Each of a spraying drone's four motor pods needs a lower cover that shields the motor controller and carries the spray head, 16,000 a year in all. From the motor axis at arm height, x outward and z up, it meets the upper cover at z 0 along an outline with rounded corners at (66, ±24), (26, ±60), (-25, ±60) and (-70, ±26), lets a 40 mm arm tube out toward -x, and is held by 2.9 mm screws driven up past metal lugs, undersides at z 0.4, at (52, ±21) and (-26, ±48). The 0.15 kg head has a 66 mm flange at z -47 with 2.9 mm screws at (26, 0) and (-9, ±24.5), wires in its middle, a 6 mm hose at (-23, 0) and a weep hole near its foot; a bumper is screwed to each flank at x 15, z -4, and sun, pesticide and 3 g landings must be borne. Inside, a metal clamp holds the tube from x -60 to -30: it is 45 mm round, with ears out to y ±30 and screw heads under them down to z -9.4.

This is a cover first and a bracket second: the head pulls with only 0.15 × 3 × 9.81 = 4.4 N. A 2 mm shell is enough. I mould it in ASA, which keeps its strength and colour in the sun. Solvents in some pesticides can crack it round its screws, so covers with their screws driven in must first stand a soak in the strongest mixes to be sprayed.

The shell tapers from the seam down to a flat floor for the head. The four pod screws sit in deep wells, 10 mm outside and 6.4 mm inside, so a short screw clamps just 2 mm of plastic against each lug. Three small bosses take the head's screws. A 26 mm opening passes the wires and lets water drain into the head and out by its weep hole, and a 9 mm hole passes the hose.

A half collar with 0.3 mm of room fits round the arm. Inside each flank a pad thickens the wall for the bumper's screw. Those two pilot holes lie across the mould's pull, so they are drilled afterwards, which saves two slides.

The model, in CadQuery:

```python
"""Pod bottom."""

import math
import cadquery as cq

TUBE_D = 40
CLEAR = {2.9: 3.4, 3: 3.4, 4: 4.5, 4.2: 4.5, 5: 5.5, 6: 6.6}  # ISO 273 clearance holes
PILOT = {2.9: 2.3, 4.2: 3.4}  # for thread-forming screws
DRAFT = 1
FINE_DRAFT = 0.6
INSIDE_R = 1  # rounds the inside corners of thin mouldings
POD_WALL, POD_HALF = 2, 60
POD_PLAN = [(66, 24, 18), (26, POD_HALF, 18), (-25, POD_HALF, 18), (-70, 26, 14)]
POD_LEVELS = [(0, 0), (14, 0.4), (19.5, 4.5)]
POD_BOTTOM, NECK_END = -47, -84
POD_SCREWS = [(52, 21), (-26, 48), (-26, -48), (52, -21)]
PINCH = 0.4
BUMPER_SCREW = (15, -4)
HEAD_SCREWS = [(26, 0), (-9, 24.5), (-9, -24.5)]
HOSE_X = -23
HOSE_D = 6


def tan(degrees):
    return math.tan(math.radians(degrees))


def both(half):
    """Corners or places of the left side, followed by those of the right."""
    return [*half, *((p[0], -p[1], *p[2:]) for p in reversed(half) if p[1])]


def rect(x0, x1, y0, y1, r=0):
    return [(x0, y0, r), (x1, y0, r), (x1, y1, r), (x0, y1, r)]


def outline(corners, inset=0):
    """A closed wire through counterclockwise corners (x, y) or (x, y, radius). inset moves all sides inward, or lists an amount for each."""
    count, points = len(corners), [cq.Vector(*c[:2]) for c in corners]
    insets = inset if isinstance(inset, list) else [inset] * count
    ways = [(points[(k + 1) % count] - points[k]).normalized() for k in range(count)]
    bends = []
    for k, corner in enumerate(corners):
        a, b = ways[k - 1], ways[k]
        turn = math.atan2(a.cross(b).z, a.dot(b))
        at = points[k] + (b * insets[k - 1] - a * insets[k]) * (1 / math.sin(turn))
        if len(corner) < 3 or not corner[2]:
            bends.append([at])
            continue
        r = corner[2] - (insets[k - 1] + insets[k]) / 2
        run = r * math.tan(turn / 2)
        bends.append([at - a * run, at + (b - a).normalized() * (r / math.cos(turn / 2) - r), at + b * run])
    edges = []
    for k, bend in enumerate(bends):
        if len(bend) == 3:
            edges.append(cq.Edge.makeThreePointArc(*bend))
        edges.append(cq.Edge.makeLine(bend[-1], bends[(k + 1) % count][0]))
    return cq.Wire.assembleEdges(edges)


def stack(corners, levels):
    """Lofts an outline through levels (offset, inset)."""
    wires = [outline(corners, inset).moved(cq.Location((0, 0, z))) for z, inset in levels]
    return cq.Workplane(obj=cq.Solid.makeLoft(wires, True))


def boss(places, d, start, end, draft):
    """Cones of diameter d at start, which narrow toward the end."""
    long, way = abs(end - start), math.copysign(1, end - start)
    cone = cq.Solid.makeCone(d / 2, d / 2 - tan(draft) * long, long, cq.Vector(0, 0, start), cq.Vector(0, 0, way))
    return cq.Workplane("XY").pushPoints(places).eachpoint(lambda loc: cone.moved(loc), True)


def crease(body, ridge):
    """A test for edges at which two faces meet at an angle: the ridges or the valleys of a body."""
    solid = body.solids().val()

    def test(edge):
        at = edge.positionAt(0.5)
        normals = [face.normalAt(at) for face in edge.ancestors(solid, "Face").Faces()]
        if len(normals) != 2 or normals[0].getAngle(normals[1]) <= math.radians(3):
            return False
        # a step out of one face and into the other stays in the material only at a valley
        beside = at + (normals[0] - normals[1]).normalized() * 0.01
        return solid.isInside(beside) != ridge

    return test


def pod_body(depth=0):
    """The pod below its seam."""
    (_, _), (band, lean), (ledge, step) = POD_LEVELS
    top = 2 if depth else 0
    neck_r, neck_long = 49.5 / 2 - depth, -40 - NECK_END
    cone = cq.Solid.makeCone(
        neck_r, neck_r + tan(2.5) * neck_long, neck_long, cq.Vector(NECK_END, 0, 0), cq.Vector(1, 0, 0)
    )
    neck = cq.Workplane(obj=cone).intersect(
        stack(rect(NECK_END + depth, 0, -40, 40), [(top, 0), (-30, tan(DRAFT) * (30 + top))])
    )
    profile = outline(
        [(0, POD_BOTTOM), (35, POD_BOTTOM, 4), (55, 1 - ledge), (53, -10), (0, -10)],
        [depth, depth, depth, 0, 0],
    ).rotate(cq.Vector(0, 0, 0), cq.Vector(1, 0, 0), 90)
    bowl = cq.Workplane("XZ").add(profile).toPending().revolve(360, (0, 0, 0), (0, 1, 0))
    return (
        stack(
            both(POD_PLAN),
            [(top, depth), (0.4 * depth - band, lean + depth), (depth - ledge, step + 0.5 * depth)],
        )
        .union(bowl)
        .union(neck)
    )


def pod_posts():
    """The lower shell's screw wells, head bosses and bumper pads."""
    x = BUMPER_SCREW[0]
    return (
        stack(
            rect(x - 2.9, x + 2.9, POD_HALF - 6.5, POD_HALF, 1),
            [(-0.5, 0), (-22, -tan(DRAFT) * 21.5)],
        )
        .mirror("XZ", union=True)
        .union(boss(POD_SCREWS, 10, PINCH, -40, -DRAFT))
        .union(boss(HEAD_SCREWS, 6, POD_BOTTOM + 9, POD_BOTTOM, -DRAFT))
    )


def pod_room():
    """The room in the shell, with rounded corners; its rim and the ribs' tops stay square."""
    room = pod_body(POD_WALL)
    ridge = crease(room, True)

    def on_rib(edge):
        return edge.Length() < 8 and abs(edge.endPoint().z - edge.startPoint().z) < 0.01

    return (
        room.edges()
        .filter(lambda e: e.Center().z < 1.99 and not on_rib(e) and ridge(e))
        .fillet(INSIDE_R)
    )


posts = pod_posts().intersect(pod_body(POD_WALL / 3))

body = pod_body()
body = body.edges().filter(crease(body, False)).fillet(INSIDE_R)
body = body.cut(pod_room()).union(posts)

# tube
body = body.cut(cq.Workplane("YZ", origin=(NECK_END - 1, 0, 0)).circle((TUBE_D + 0.6) / 2).extrude(6))

# screw wells and head screws
body = body.cut(boss(POD_SCREWS, 6.4, PINCH - POD_WALL, -45, -DRAFT))
body = body.cut(
    cq.Workplane("XY", origin=(0, 0, -3)).pushPoints(POD_SCREWS).circle(CLEAR[2.9] / 2).extrude(PINCH + 3)
)
body = body.cut(boss(HEAD_SCREWS, PILOT[2.9], POD_BOTTOM, POD_BOTTOM + 9, FINE_DRAFT))

# openings in the floor
floor = cq.Workplane("XY", origin=(0, 0, POD_BOTTOM))
body = body.cut(floor.circle(26 / 2).extrude(3))
body = body.cut(floor.center(HOSE_X, 0).circle((HOSE_D + 3) / 2).extrude(3))

# bumper screws, through both sides
result = body.cut(
    cq.Workplane("XZ").center(*BUMPER_SCREW).circle(PILOT[2.9] / 2).extrude(POD_HALF + 1, both=True)
)
```
